Two belt drives in a robot's arm each have a 60 mm servo motor that stands shaft down and must shift 3 mm either way along the arm to tension its belt; one part, the same for both, carries the motor. It rests on four cast posts with M4 threads, 42 mm apart along the arm and 84 mm across, centred on the motor's axis, and the next drive's plate begins 36.3 mm from that axis and may slide 3 mm closer. The motor has a 50 mm pilot and a 7 mm flange with four holes for M5 x 12 screws on a 70 mm circle, and the belt loads its shaft with up to 180 N. 2,000 a year are needed.

This is a sliding plate, 60 x 98 mm. Its four slots are 4.5 mm wide with 6 mm between their end centres, which gives the 3 mm each way. With both plates shifted toward each other, 0.3 mm is left between them.

The motor's screws have 12 − 7 = 5 mm left for thread, so the plate is 5 mm thick and tapped M5. In steel that is one full diameter of thread; in aluminium it would be short. The middle hole is 50.3 mm, since the belt sets the motor's place and the pilot needs no fit.

Two 5 mm holes on the cross axis, 84 mm apart, take a gauge that pulls the plate straight to the right tension while the screws are locked.

All of it is one flat outline, laser-cut from mild steel, then tapped and zinc plated.

The model, in OpenSCAD:

```openscad
// Lift plate. One shape for the lift and the roll motor.

$fn = 96;

CLEAR_4 = 4.5;
MOTOR_FRAME = 60;
MOTOR_PILOT = 50;
MOTOR_CIRCLE = 70;
MOTOR_BOLT = 5;
PANEL_PLAY = 0.3;
PLATE_T = 5;
SLOT_TRAVEL = 6;
PULL_HOLE = 5;
MOTOR_POSTS = [42, 84];


// Evenly spaced places on a circle.
module around(circle, count, start = 0) {
    for (k = [0 : count - 1])
        rotate(start + k * 360 / count)
            translate([circle / 2, 0])
                children();
}

module corners(length, width) {
    for (a = [-1, 1], b = [-1, 1])
        translate([a * length / 2, b * width / 2])
            children();
}

module rounded_rectangle(length, width, r) {
    offset(r = r)
        square([length - 2 * r, width - 2 * r], center = true);
}

module slot(travel, d) {
    hull()
        for (x = [-travel / 2, travel / 2])
            translate([x, 0])
                circle(d = d);
}

// A plate that slides along the arm on four posts; a gauge pulls it by two holes while it is locked.
module tension_plate(posts, length) {
    difference() {
        rounded_rectangle(length, posts[1] + 14, 5);
        corners(posts[0], posts[1])
            slot(SLOT_TRAVEL, CLEAR_4);
        for (y = [-posts[1] / 2, posts[1] / 2])
            translate([0, y])
                circle(d = PULL_HOLE);
    }
}


linear_extrude(PLATE_T)
    difference() {
        tension_plate(MOTOR_POSTS, MOTOR_FRAME);
        circle(d = MOTOR_PILOT + PANEL_PLAY);
        around(MOTOR_CIRCLE, 4, 45)
            circle(d = MOTOR_BOLT);
    }
```
